This piece holds a haptic glove on the forearm and spreads the pull of its tether over the skin. Wrists are 150 to 190 mm round, and the forearm widens behind them. Measured back from the front edge, a rigid plate lies on the back from 1.5 to 49 mm and is sewn down along two saddles, 38 mm wide, at 3.5 and 41 mm. A thin knit sleeve is sewn 6 mm deep inside the front edge, and a 20 mm strap tightens round the outside. The tether can pull the plate rearward with 100 N. The piece is worn on damp skin by several people a day, and forty are needed a year.

The plate decides the length: its rear end lies 49 mm back, so I make the cuff 50 mm long, and both saddles then stand on it whole. The wall is 3 mm of padded knit, which keeps the saddles' edges off the skin.

A straight tube would gape at one end or pinch at the other. I heat-set the knit on a hand last and trim it square at both ends. Inside it is an ellipse of 66 by 54 mm at the wrist, 189 mm round, and it widens to 200 mm at the mouth. That fits the largest wrist with 1 mm of stretch. On a 150 mm wrist the strap must gather 39 mm, which soft knit can do and a rigid shell couldn't. The tube is closed all round, with no opening to fasten besides the strap. So the hand must pass through it, and that asks far more stretch than the wrist does. With the thumb folded in, a large hand is some 250 mm round. The 38 mm sewn to the saddles can't give, so the other 151 mm must stretch to 212 mm, by 40 %. The padded knit must therefore contain elastane and give at least that much round the tube with the strap let out, and so must the seams and tapes that run round it.

The part in CadQuery (millimetres):

```python
"""Cuff. x runs to the fingers and z out of the palm; the front edge, from which the brief measures back, lies at x = -12."""

import math
import cadquery as cq

PADDING = 3
WELT = 0.5  # the ridge of a side seam
WRIST_Y, WRIST_Z, WRIST_HALF, WRIST_HIGH = 3, -3, 33, 27
HAND_ROWS = (
    (-66, 9, WRIST_Z, 37, WRIST_HIGH, 2, 0, 0),
    (-47, 4.5, WRIST_Z, 33.5, WRIST_HIGH, 2, 0, 0),
    (-34, WRIST_Y, WRIST_Z, WRIST_HALF, WRIST_HIGH, 2, 0, 0),
    (-13, WRIST_Y, WRIST_Z, WRIST_HALF, WRIST_HIGH, 2, 0, 0),
    (-5, 1, -2, 36, 27.5, 2, 0, 0),
    (4, 1.5, 0, 40, 26, 2.2, 0, 0),
    (15, 3, 1, 42, 23, 2.4, 0, 0),
    (30, 3, 0, 44, 20, 2.7, -2, 0),
    (45, 1, 0.5, 44, 16.5, 3, -4, 0),
    (58, -2, 2, 44, 13, 3.2, -6, 0),
    (68, -3, 0.8, 40, 10.2, 3.4, -5, 3),
    (82, -1, 0.8, 35.5, 9, 4, -3.5, 7),
    (94, 2, 3.3, 34, 8.5, 4, -4.5, 8),
    (102, 3.5, 7, 33, 6.5, 4, -5.5, 8),
    (108, 4.5, 10, 31.5, 3, 4, -5.5, 8),
)
CUFF_REAR, CUFF_FRONT = -62, -12  # the cuff widens with the forearm, from 189 round at the wrist to 200 at its mouth


def sin(angle):
    return math.sin(math.radians(angle))


def cos(angle):
    return math.cos(math.radians(angle))


def position(place, point=(0, 0, 0)):
    return cq.Vector(*(place * cq.Location(cq.Vector(point))).toTuple()[0])


def heading(place, way=(1, 0, 0)):
    return position(place, way) - position(place)


def blend(rows, x):
    """The row at x, on smooth curves through the rows that never overshoot them."""
    k = min(max(sum(row[0] <= x for row in rows) - 1, 0), len(rows) - 2)
    step = rows[k + 1][0] - rows[k][0]
    t = min(max((x - rows[k][0]) / step, 0), 1)

    def slope(i, column):
        rates = [(b[column] - a[column]) / (b[0] - a[0]) for a, b in zip(rows[max(i - 1, 0):i + 1], rows[max(i - 1, 0) + 1:i + 2])]
        return 2 * rates[0] * rates[-1] / (rates[0] + rates[-1]) if rates[0] * rates[-1] > 0 else 0

    return [(1 + 2 * t) * (1 - t) ** 2 * rows[k][c] + t * t * (3 - 2 * t) * rows[k + 1][c]
            + step * t * (1 - t) * ((1 - t) * slope(k, c) - t * slope(k + 1, c)) for c in range(1, len(rows[0]))]


STEEP = 0.9  # the knit is drawn thinner over steep faces, to this share of its thickness
HALF_ROUND = (0, 8, 22, 42, 66, 90, 114, 138, 158, 172, 180)


def on_section(section, angle):
    """The point at an angle round a section, and the way out of the section there."""
    place, half, high, fullness, welt = section
    reach = (abs(cos(angle)) ** fullness + abs(sin(angle)) ** fullness) ** (-1 / fullness)
    point = cq.Vector(0, (half * reach + welt * (angle % 180 == 0)) * cos(angle), high * reach * sin(angle))
    out = cq.Vector(0, *(math.copysign(abs(v) ** (fullness - 1), v) / size for v, size in ((cos(angle), half), (sin(angle), high))))
    return position(place, point), heading(place, out.normalized())


def oval(section_at, s, inset=0):
    """The outline at s of a surface that lies so far under the one through the sections."""
    here, edges = section_at(s), []
    before, after = (section_at(s - 0.5), section_at(s + 0.5)) if inset else (here, here)
    ahead = heading(here[0])
    for side in (0, 180):
        points = []
        for angle in HALF_ROUND:
            point, out = on_section(here, side + angle)
            run = on_section(after, side + angle)[0] - on_section(before, side + angle)[0]
            depth = inset * math.hypot(1, STEEP * run.dot(out) / run.dot(ahead)) if inset else 0
            points.append(point - out * depth)
        edges.append(cq.Edge.makeSpline(points, parameters=[angle / 180 for angle in HALF_ROUND]))
    return cq.Wire.assembleEdges(edges)


def hand_section(x):
    y, z, half, high, fullness, tilt, skew = blend(HAND_ROWS, x)
    place = cq.Location((x, y, z)) * cq.Location((0, 0, 0), (0, 0, 1), skew) * cq.Location((0, 0, 0), (1, 0, 0), tilt)
    return place, half, high, fullness, WELT * min(max(x / 20, 0), 1)


def hand_last(inset=0):
    """The solid form of wrist and palm, in the hand's frame."""
    start, end = HAND_ROWS[0][0], HAND_ROWS[-1][0]
    outlines = [oval(hand_section, min(start + (end - start) * k / 36, end - inset), inset) for k in range(37)]
    return cq.Workplane(obj=cq.Solid.makeLoft(outlines))


result = (
    cq.Workplane("YZ", origin=(CUFF_REAR, 0, 0))
    .rect(200, 200)
    .extrude(CUFF_FRONT - CUFF_REAR)
    .intersect(hand_last(-PADDING))
    .cut(hand_last())
)
```
